A small vibrating trough doles stoppers from a hopper into a sorting bowl below. This part holds the trough's drive over the bowl, from the hopper's two posts.

Datum: the centre of the drive's underside, z upward.
- The drive is held by two M5 threads in its underside, at x = ±20 mm.
- The posts are round, 20 mm in diameter, and run on upward. They stand at (82, 105) and (−105, 113) mm.
- A corner post of the machine's frame, 50 mm square, runs past at x = 112 to 162 mm, y = 99 to 149 mm.
- The bowl's rim, a circle of 180 mm radius about (−35, −73), lies at z = −19 mm and can be raised by 3 mm. It shakes and must not touch.
- Drive, trough and stoppers weigh about 2 kg.
- Clean air comes from above and should reach the bowl. The hopper hangs over this place from x = −235 to 105 mm and y = −45 to 133 mm, with its floor at z = 97 mm.
- The height on the posts must be adjustable.
- Disinfectant; ten a year.

Between the drive and the bowl's rim there is little height, so a flat plate is the natural form. I laser cut it from 12 mm plate of 316, bore the two post holes to size, since a laser can't hold 0.1 mm of play through 12 mm, then drill and tap it. The drive stands directly on it, and its underside is at −12 mm, which leaves 7 mm over the rim and 4 mm when the bowl is raised.

The outline runs 19 mm outside the two posts and the two drive screws, which gives one broad web between them. Each post passes through a 20.1 mm hole. An M6 thread in the plate's edge at each post takes a set screw, so the plate slides to height and is then locked. The 12 mm thickness leaves 3 mm of metal above and below these threads.

The load is about 20 N, some 110 mm from the posts, so strength is ample and I can open the middle. A slot of 100 × 60 mm lets air through to the bowl. The hopper covers the whole plate, so no air falls straight into the slot; it takes what flows in from the sides, between hopper and plate. For the same reason the plate keeps no straight downflow off the bowl.

The model, in build123d:

```python
"""Shaker bracket. Holds the trough's drive over the bowl, from the hopper's posts.
The plate's underside is z = 0 here, and the brief's datum lies at (430, 443, 12)."""

from build123d import *

X, Y, Z = Vector(1, 0, 0), Vector(0, 1, 0), Vector(0, 0, 1)
CUT = Mode.SUBTRACT
UP = (Align.CENTER, Align.CENTER, Align.MIN)
PITCH = {2.5: 0.45, 3: 0.5, 4: 0.7, 5: 0.8, 6: 1, 8: 1.25, 10: 1.5, 16: 2}  # metric coarse threads
CLEAR = {2.5: 2.9, 3: 3.4, 4: 4.5, 5: 5.5, 6: 6.6, 8: 9, 10: 11}  # ISO 273 clearance holes


def at(x, y, z, axis=Z, across=None):
    """A place whose own z runs along axis."""
    axis = Vector(axis).normalized()
    return Location(Plane((x, y, z), x_dir=across or (Y if abs(axis.X) > 0.9 else X - axis * axis.X), z_dir=axis))


FEED_PLATE_T = 12
SHAKER = (40, 70, 36)
HOPPER_Z = (705, 985)
HOPPER_POSTS = [(512, 548), (325, 556)]
TROUGH_X = (330, 530)
TROUGH_Y = (396, 490)
TROUGH_H = 58
TROUGH_GAP = 3
POST_BOSS = 19


def rod(d, z0, z1, mode=Mode.ADD):
    """A cylinder from z0 to z1 at each current place."""
    with Locations((0, 0, min(z0, z1))):
        Cylinder(d / 2, abs(z1 - z0), align=UP, mode=mode)


def holes(places, d, depth):
    """Holes that go in at each place, against its z."""
    with Locations(*places):
        rod(d, -depth, 0, CUT)


def taps(places, m, depth, through=False):
    """Tapped holes; a blind one is drilled three pitches deeper than its thread."""
    holes(places, m, depth)
    if not through:
        holes(places, round((m - PITCH[m]) * 20) / 20, depth + 3 * PITCH[m])


def spots(points, z=0, axis=Z):
    return [at(x, y, z, axis) for x, y in points]


def round_about(points, r):
    """The outline that lies r outside the given points, in the current sketch."""
    wire = Wire.make_polygon(points).offset_2d(r)
    face = Face(wire)
    add(face if face.normal_at().Z > 0 else -face)


def round_holes(points, d):
    with Locations(*points):
        Circle(d / 2, mode=CUT)


def polar(r, degrees):
    return Vector(r, 0).rotate(Axis.Z, degrees)


def vibrator_feet(size):
    return [(0, way * (size[1] / 2 - 15)) for way in (-1, 1)]


def post_taps(z):
    """At the outer side of each of the hopper's posts; the right one points past the corner post."""
    return [at(*(Vector(post) + polar(POST_BOSS, way) + Z * z), polar(1, way)) for post, way in zip(HOPPER_POSTS, (-25, 180))]


TROUGH_TOP = HOPPER_Z[0] - TROUGH_GAP
SHAKER_AT = Pos(sum(TROUGH_X) / 2, sum(TROUGH_Y) / 2, TROUGH_TOP - TROUGH_H - SHAKER[2]) * Rot(0, 0, 90)


def each(frame, places, z=0):
    return [frame * p * Pos(0, 0, z) for p in places]


feet = [(p.position.X, p.position.Y) for p in each(SHAKER_AT, spots(vibrator_feet(SHAKER)))]
with BuildPart() as bracket:
    with BuildSketch():
        round_about([*feet[::-1], *HOPPER_POSTS], POST_BOSS)
        round_holes(HOPPER_POSTS, 20.1)
        round_holes(feet, CLEAR[5])
        with Locations((SHAKER_AT.position.X, 515)):  # lets air through to the bowl
            SlotOverall(100, 60, mode=CUT)
    extrude(amount=FEED_PLATE_T)
    taps(post_taps(FEED_PLATE_T / 2), 6, 12, through=True)

result = bracket.part
```
